- Two parallel shafts, 88 mm apart, each run in a ball bearing 42 mm across. The bearings' outer faces lie flush with the housing's machined floor. This piece keeps both from moving out.
- Thrust: about 0.4 kN outward on each at peak, from mitre gears.
- Datum: the first shaft's axis, with the second at +88 mm.
- First shaft: 20 mm across, with a belt pulley whose flange, 82 mm across, turns 4 mm above the floor.
- Second shaft: 20 mm across; its pulley turns 26 mm above the floor.
- The floor has metal for threads along the line through both shafts, up to 46 mm outside each.
- The machined floor is a recess 3 mm deep, made up of three rounds of 92 mm: one about each shaft and one midway between them.
- Tension roller of the first belt: centred at +149 mm along that line and 25 mm beside it, at the middle of its travel. To set the belt, its centre swings at 9 mm radius about a screw at +158 mm, also 25 mm beside the line. Its hub, 40 mm across, starts 2 mm above the floor; its toothed ring, 59.5 mm across, turns 5 mm above the floor.
- Dry, closed belt room; 60 robots a year.

Only 4 mm are free under the first pulley, so this has to be a plate. One piece over both bearings needs three screws where two rings would need four.

I take 3.04 mm mild steel sheet, which leaves almost 1 mm under the pulley's flange. Two holes of 37 mm overlap each outer ring by 2.5 mm and stay clear of the turning inner rings. Corners of 26 mm radius keep the plate inside the recess and off the roller's hub.

Each bearing should have a screw on both sides, or the plate would lift on the far one. Two M5 button heads at 52 and 124 mm stand either side of the second shaft, and the first of them also clears the first pulley's flange. The other's low head is 2 mm off the roller's teeth at the middle of the roller's travel. Turned toward it, though, they pass √(34² + 25²) − 9 − 29.8 = 3.4 mm from the screw's axis, and at their height the head's radius is about as much: no safe gap is left. The third screw, at −36 mm, lies right under that flange, where no raised head fits. It is a countersunk M4, flush with the plate. The screw at 124 mm must become the same, with its hole and its thread in the floor; the teeth then pass almost 2 mm above it wherever the roller is set.

The outline is laser-cut, the small hole drilled and countersunk in a jig, and the piece zinc-plated.

CAD program (CadQuery, mm):

```python
"""Bearing retainer. It lies on the housing's floor at z = 0; the first shaft's axis is at x = -303, y = 0."""

import cadquery as cq

CLEAR = {3: 3.4, 4: 4.5, 5: 5.5, 6: 6.6, 8: 9, 10: 11, 12: 13.5, 16: 17.5, 24: 25}
COVER_T = 3.04
CROSS_5, CROSS_6 = -303, -215  # x of the first and the second shaft
RETAINER_SCREWS = [(CROSS_6 + x, 0) for x in (-36, 36)]
RETAINER_TAIL, SUNK_HEAD = (CROSS_5 - 36, 0), 8.96  # under the first pulley the retainer has a countersunk screw, ISO 10642 M4

result = (
    cq.Workplane("XY")
    .center((CROSS_5 + CROSS_6) / 2, 0)
    .rect(CROSS_6 - CROSS_5 + 2 * 44, 2 * 28)
    .extrude(COVER_T)
    .edges("|Z")
    .fillet(26)
    .faces(">Z")
    .workplane(origin=(0, 0, 0))
    .pushPoints([(x, 0) for x in (CROSS_5, CROSS_6)])
    .hole(37)
    .pushPoints(RETAINER_SCREWS)
    .hole(CLEAR[5])
    .pushPoints([RETAINER_TAIL])
    .cskHole(5, SUNK_HEAD, 90)
)
```
